- Upright plate that closes each end of a toy racing car's front wing.
- Datum: the wing's upper front corner at its end; y rearward, z up.
- The wing is a level plate, 3 ± 0.1 mm thick, with its top at z 0. Its end edge is 20 mm long and has a notch 5 mm wide and 3 mm deep, centred at y 7.5.
- The front wheel begins at y 22.5; the table lies at z -10.25.
- A child fits it by hand, from the side, before the wing goes on the car.
- It takes a 5 N push from above.
- One shape should serve left and right.
- Dry rooms. 10,000 a year, two per car.

The wing's notch is 3 mm deep, so a plate of 3 mm poplar plywood slides in flush with the wing's end. It is laser cut and flat, so the same piece serves both sides.

The plate straddles the wing. Slots 3.1 mm high run in from its front and rear edges, and the 5.1 mm web left between them presses into the 5 mm notch with 0.1 mm of grip. The wing's end lies in the slots and keeps the plate upright. A push from above passes from the upper part straight onto the wing, not through the web.

The plate is 20 mm long, like the wing's end, and stays 2.5 mm clear of the wheel. It stands 6.5 mm above the wing and 2 mm below it, which leaves 5.25 mm to the table. The upper front corner is bevelled and the upper rear edge is hollowed.

The model, in FreeCAD:

```python
"""Front end plate. Its origin is the wing's upper front corner. Drawn flat: x runs rearward, y up."""

import math

import FreeCAD as App
import Part
from FreeCAD import Vector

T = 3  # both slots follow this: set it to the measured batch of sheet
SPREAD = 0.1  # the sheets of a batch are sorted to T within this
SLOT = T + SPREAD  # the room for the wing's end
GRIP = 0.1
TAB = 5
WING_TIP_L = 20
WING_NOTCH = 7.5
FENCE_UP, FENCE_DOWN, FENCE_INSET = 6.5, 2, 2.5
FENCE_BEVEL, FENCE_HEEL, FENCE_SCOOP_R = 4, 1, 7


def slot(width, height, x, y):
    return Part.makeBox(width, height, T, Vector(x - width / 2, y - height / 2, 0))


bottom = -T - FENCE_DOWN
heel = Vector(WING_TIP_L, FENCE_HEEL, 0)
top_rear = Vector(WING_TIP_L - FENCE_INSET, FENCE_UP, 0)
outline = Part.makePolygon([
    top_rear,
    Vector(FENCE_INSET, FENCE_UP, 0),
    Vector(0, FENCE_UP - FENCE_BEVEL, 0),
    Vector(0, bottom, 0),
    Vector(WING_TIP_L, bottom, 0),
    heel,
])

# The scoop curves into the plate
chord = top_rear - heel
sagitta = FENCE_SCOOP_R - math.sqrt(FENCE_SCOOP_R**2 - (chord.Length / 2) ** 2)
inward = Vector(-chord.y, chord.x, 0).normalize()
scoop = Part.Arc(heel, (heel + top_rear) * 0.5 + inward * sagitta, top_rear).toShape()

plate = Part.Face(Part.Wire(outline.Edges + [scoop])).extrude(Vector(0, 0, T))
plate = plate.cut(slot(WING_TIP_L, SLOT, WING_TIP_L / 2, -T / 2))
tab = slot(TAB + GRIP, SLOT, WING_NOTCH, -T / 2)

result = plate.fuse(tab).removeSplitter()
Part.show(result)
```
